- Side wall of a robot's body, which swings between two crawlers. Two a year, left and right alike.
- Datum: swing axis and the body's middle plane.
- A swing-drive hub, 150 mm across, passes through on the axis. Its flange bears at 132 mm from the middle plane, with eight M5 screws on 162. Peak torque is 370 N·m.
- A shelf and two sills end at 120 mm from the middle plane. The shelf has M4 threads at x ±62, 118 up. Each sill has two, 6 mm in from the wall's edge, 56 and 67 up the slope.
- The roof lies at 226 up, with M4 screws at x ±18 and ±54 and a 4 mm dowel at x 0, all 124.5 from the middle plane.
- A belly sheet wraps round a radius of 87. Above it, front and back close on edges that lean in by 4 degrees, with M4 screws at 12, 48, 78, 140 and 202 up the slope.

The hub flange and the shelf leave 12 mm between them, so the wall is a 12 mm aluminium plate. It is milled in outline, with no welding to pull the bore out of true.

Its foot is a half round of 87 mm radius. That leaves a 12 mm ring round the 150 mm bore, enough for the eight M5 threads. At peak torque each screw passes 370 / 0.081 / 8 = 570 N, which the clamped flange carries by friction. From there the edges lean in to a top about 143 mm wide.

The sheets screw straight into the plate's edges, in M4 threads 8.5 mm deep at mid-thickness, so no corner angles are needed. The screws into shelf and sills are sunk 4 mm into the outer face. Every hole pattern is symmetrical front to back, so one drawing serves both sides.

CAD program (CadQuery, mm):

```python
"""Body side."""

import math
import cadquery as cq

LEAD_IN = 0.5
PRESS = 0.02
DOWEL = 4
METRIC = {
    2: (0.4, 2.4, 4.4, 3.8, 1.5),
    2.5: (0.45, 2.9, 5, 4.5, 2),
    3: (0.5, 3.4, 6.5, 5.5, 2.5),
    4: (0.7, 4.5, 8, 7, 3),
    5: (0.8, 5.5, 10, 8.5, 4),
    6: (1, 6.6, 11, 10, 5),
    8: (1.25, 9, 15, 13, 6),
}
BODY_HALF, SIDE_T, SIDE_R, SIDE_SLOPE = 132, 12, 87, 4
ROOF_UNDER = 226
ROOF_SCREW_X = (-54, -18, 18, 54)
ROOF_SCREW_Y = 124.5
ROOF_DOWEL_DEPTH = 10
SHELF_SCREW_X = 62
SHELF_SCREW_Z = 118
BELLY_SCREW_S = (12, 48)
PANEL_SCREW_S = (78, 140, 202)
EDGE_THREAD = 8.5
SILL_T = 12
SILL_SCREW_S = (56, 67)
SWING_HUB_D = 150
SWING_HUB_PCD = 162


def sin(degrees):
    return math.sin(math.radians(degrees))


def cos(degrees):
    return math.cos(math.radians(degrees))


SIDE_IN = BODY_HALF - SIDE_T
ROOF_SCREWS, ROOF_DOWEL = [(x, -ROOF_SCREW_Y) for x in ROOF_SCREW_X], [(0, -ROOF_SCREW_Y)]
SHELF_SCREWS = [(side * SHELF_SCREW_X, SHELF_SCREW_Z) for side in (-1, 1)]
SILL_SCREWS = [
    (side * ((SIDE_R - SILL_T / 2) * cos(SIDE_SLOPE) - s * sin(SIDE_SLOPE)), (SIDE_R - SILL_T / 2) * sin(SIDE_SLOPE) + s * cos(SIDE_SLOPE))
    for side in (-1, 1)
    for s in SILL_SCREW_S
]


def clear(body, frame, points, m, sunk):
    """Clearance holes, counterbored for the head."""
    return body.copyWorkplane(frame).pushPoints(points).cboreHole(METRIC[m][1], METRIC[m][2], sunk)


def tap(body, frame, points, m, depth):
    """Blind tapped holes; the tap drill goes two pitches deeper."""
    pitch = METRIC[m][0]
    body = body.copyWorkplane(frame).pushPoints(points).hole(m, depth)
    return body.copyWorkplane(frame).pushPoints(points).hole(m - pitch, depth + 2 * pitch)


def ream(body, frame, points, diameter, depth):
    """Blind reamed holes; the drill goes deeper."""
    body = body.copyWorkplane(frame).pushPoints(points).hole(diameter, depth)
    return body.copyWorkplane(frame).pushPoints(points).hole(round(diameter - 0.2, 1), depth + 1)


outside = cq.Workplane("XZ", origin=(0, -BODY_HALF, 0))
roof = cq.Workplane("XY", origin=(0, 0, ROOF_UNDER))

top = (SIDE_R - ROOF_UNDER * sin(SIDE_SLOPE)) / cos(SIDE_SLOPE)
touch_x, touch_z = SIDE_R * cos(SIDE_SLOPE), SIDE_R * sin(SIDE_SLOPE)
body = (
    cq.Workplane("XZ", origin=(0, -SIDE_IN, 0))
    .moveTo(-touch_x, touch_z)
    .threePointArc((0, -SIDE_R), (touch_x, touch_z))
    .lineTo(top, ROOF_UNDER)
    .lineTo(-top, ROOF_UNDER)
    .close()
    .extrude(SIDE_T)
)
body = body.copyWorkplane(outside).pushPoints([(0, 0)]).cskHole(SWING_HUB_D, SWING_HUB_D + 2 * LEAD_IN, 90)
body = body.copyWorkplane(outside).polarArray(SWING_HUB_PCD / 2, 22.5, 360, 8).hole(5)
body = tap(body, roof, ROOF_SCREWS, 4, 12)
body = ream(body, roof, ROOF_DOWEL, DOWEL - PRESS, ROOF_DOWEL_DEPTH)
body = clear(body, outside, SHELF_SCREWS + SILL_SCREWS, 4, 4)
for side in (-1, 1):
    # the sloping edge; its x axis runs upward
    edge = cq.Workplane(
        cq.Plane(
            origin=(side * touch_x, -(SIDE_IN + SIDE_T / 2), touch_z),
            xDir=(-side * sin(SIDE_SLOPE), 0, cos(SIDE_SLOPE)),
            normal=(side * cos(SIDE_SLOPE), 0, sin(SIDE_SLOPE)),
        )
    )
    body = tap(body, edge, [(s, 0) for s in BELLY_SCREW_S + PANEL_SCREW_S], 4, EDGE_THREAD)

result = body
```
